- Clamps a wheel bearing's inner ring to a fixed axle and covers the hub's open mouth.
- Datum: outer end face of the bearing, measured outward.
- Inner ring: 20 mm bore, 28.6 mm outside; it stands still.
- Axle: 20 mm, ends 0.5 mm short of the datum, with an M8 thread 18 mm deep.
- Turning hub: 47 mm mouth, chamfered to 48 mm, ending at 5.4 mm. A circlip in it reaches in to 41.5 mm diameter, and at its two lugs to about 37 mm.
- Bolt supplied: M8 × 25, head 5.3 mm high.
- Nothing, bolt head included, may pass 19 mm, the track's edge.
- Side thrust on a slope: at worst 1.7 kN outward.
- Mud and wet grass; 4,800 a year.

At 4,800 a year this is a bar-lathe part, so I choose free-cutting steel and a shape that comes off in one chucking: two diameters and a bore. Zinc plating keeps rust off.

The nose is 27 mm across. It bears on the inner ring only, and stays 7 mm clear of the circlip's ring and about 5 mm clear of its lugs. At 6.5 mm long it lifts the flange 1.1 mm off the turning hub.

The flange is 48 mm across and 3 mm thick. It covers the hub's mouth, so grass has only that 1.1 mm gap to enter by.

The bore is 8.5 mm for the M8 bolt. With 9.5 mm of cap and the 0.5 mm gap, 15 mm of the bolt enters the axle. Because the axle ends short, the bolt's force goes into the ring. Cap and head end at 14.8 mm.

The part in CadQuery (millimetres):

```python
"""Hub cap. z = 0 is the flange's outer face and z runs inward; the nose meets the bearing, the brief's datum, at z = 9.5."""

import cadquery as cq

CAP_D, CAP_T, CAP_NOSE, CAP_BORE = 48, 3, (27, 6.5), 8.5
edge = 0.5

nose_d, nose_length = CAP_NOSE

cap = (
    cq.Workplane("XY")
    .circle(CAP_D / 2)
    .extrude(CAP_T)
    .faces(">Z")
    .workplane()
    .circle(nose_d / 2)
    .extrude(nose_length)
    .faces(">Z")
    .workplane()
    .hole(CAP_BORE)
    # chamfered ends, outside and in the bore
    .faces("<Z or >Z")
    .edges()
    .chamfer(edge)
)

result = cap
```
